In a linear actuator this shaft turns at up to 465 rpm and drives a bronze nut with 200 N either way. From its tail end, a bearing of 2.0 mm bore covers the first 1.25 mm and must take no thrust. A gear of 3 mm bore sits from 1.6 to 4.4 mm and is held by a 1.2 mm cross pin at 3.0 mm. Two 3 mm bore thrust bearings and a 3 mm bush follow; the front bearing's outer face, at 11.5 mm, takes the push. The nut has a single-start, 30-degree trapezoidal thread, 4 mm across with 1 mm lead. It is 5 mm long, with a recess 4.4 mm wide and 0.5 mm deep in its rear face, which travels from 11.7 to 42.1 mm. The rod around the shaft is closed at 46.6 mm when fully in. Plan for 5,000 a year, greased for life.

Stainless 303 turns cleanly, resists damp and runs well against bronze. The thread is cut on the bar, on a centre. Both journals and the collar's face follow in one holding, so the thrust face runs true.

One 2.97 mm journal serves the gear, both bearings and the bush. The tail steps down to 1.94 mm, and its shoulder at 1.6 mm stays 0.35 mm clear of the tail bearing.

The collar at 11.5 mm is 4 mm across and only 0.5 mm long, so the nut's recess passes over it at the rear stop. A 1.5 mm relief lets the threading tool start clear of the collar. The thread then runs to 46.4 mm, just short of the rod's closed end.

Pull goes through the cross pin. The section beside its hole is 3.46 mm², so 200 N gives 58 MPa.

CAD program (CadQuery, mm):

```python
"""Lead screw. Tail journal, one journal for gear, bearings and bush, collar, and the single-start thread"""

import math
import cadquery as cq

LEAD_IN = 0.3  # chamfer where one piece finds another
TAIL_BORE = 2
FLOOR_X = 12.9
PLAY = 0.03
LEAD, LEAD_D, LEAD_PITCH_D, LEAD_ROOT_D = 1, 4, 3.6, 3.1
THREAD_PLAY = 0.02
FLANK = 15
TAIL_X, TAIL_D, JOURNAL_D, SHOULDER_X = 5.6, TAIL_BORE - 2 * PLAY, 3, 7.2
COLLAR_L, RELIEF_L, SCREW_END_X = 0.5, 1.5, 52
BEARING_L = 2.8
WEB_T = 1.4
PUSH_X = FLOOR_X + WEB_T
COLLAR_X = PUSH_X + BEARING_L
SPRING_PIN_D = 1.2
SPRING_PIN_X = 8.6


def groove_width(d, inside=False):
    """Width of the lead thread's groove at a diameter, in the screw or in the nut."""
    flare = (d - LEAD_PITCH_D) * math.tan(math.radians(FLANK))
    return LEAD / 2 + (THREAD_PLAY - flare if inside else flare)


def thread_turn(root_d, open_d):
    """One right-handed turn of the lead thread's groove, from z = 0 on the x axis."""
    root, mouth = (groove_width(d, root_d > open_d) / 2 for d in (root_d, open_d))
    helix = cq.Wire.makeHelix(LEAD, LEAD, LEAD_PITCH_D / 2)
    return (
        cq.Workplane("XZ")
        .polyline([(root_d / 2, -root), (open_d / 2, -mouth), (open_d / 2, mouth), (root_d / 2, root)])
        .close()
        .sweep(helix, isFrenet=True)
    )


THREAD_START = COLLAR_X + COLLAR_L + RELIEF_L - TAIL_X
LEAD_SCREW_L = SCREW_END_X - TAIL_X

tail, collar = SHOULDER_X - TAIL_X, COLLAR_X - TAIL_X
t, j, r, root = TAIL_D / 2, (JOURNAL_D - PLAY) / 2, LEAD_D / 2, LEAD_ROOT_D / 2 - 0.02
screw = (
    cq.Workplane("XZ")
    .polyline([(0, 0), (t - 0.2, 0), (t, 0.2), (t, tail), (j - LEAD_IN, tail), (j, tail + LEAD_IN), (j, collar), (r, collar), (r, collar + COLLAR_L),
               (root, collar + COLLAR_L), (root, THREAD_START), (r, THREAD_START), (r, LEAD_SCREW_L - 0.4), (r - 0.4, LEAD_SCREW_L), (0, LEAD_SCREW_L)])
    .close()
    .revolve(360, (0, 0), (0, 1))
)
spring_pin = cq.Workplane("XZ").center(0, SPRING_PIN_X - TAIL_X).circle(SPRING_PIN_D / 2).extrude(r, both=True)
screw = screw.cut(spring_pin)

turn = thread_turn(LEAD_ROOT_D, LEAD_D + 0.1)
for k in range(math.ceil((LEAD_SCREW_L - THREAD_START) / LEAD) + 2):
    screw = screw.cut(turn.translate((0, 0, LEAD_SCREW_L - k * LEAD)), clean=False)

result = screw
```
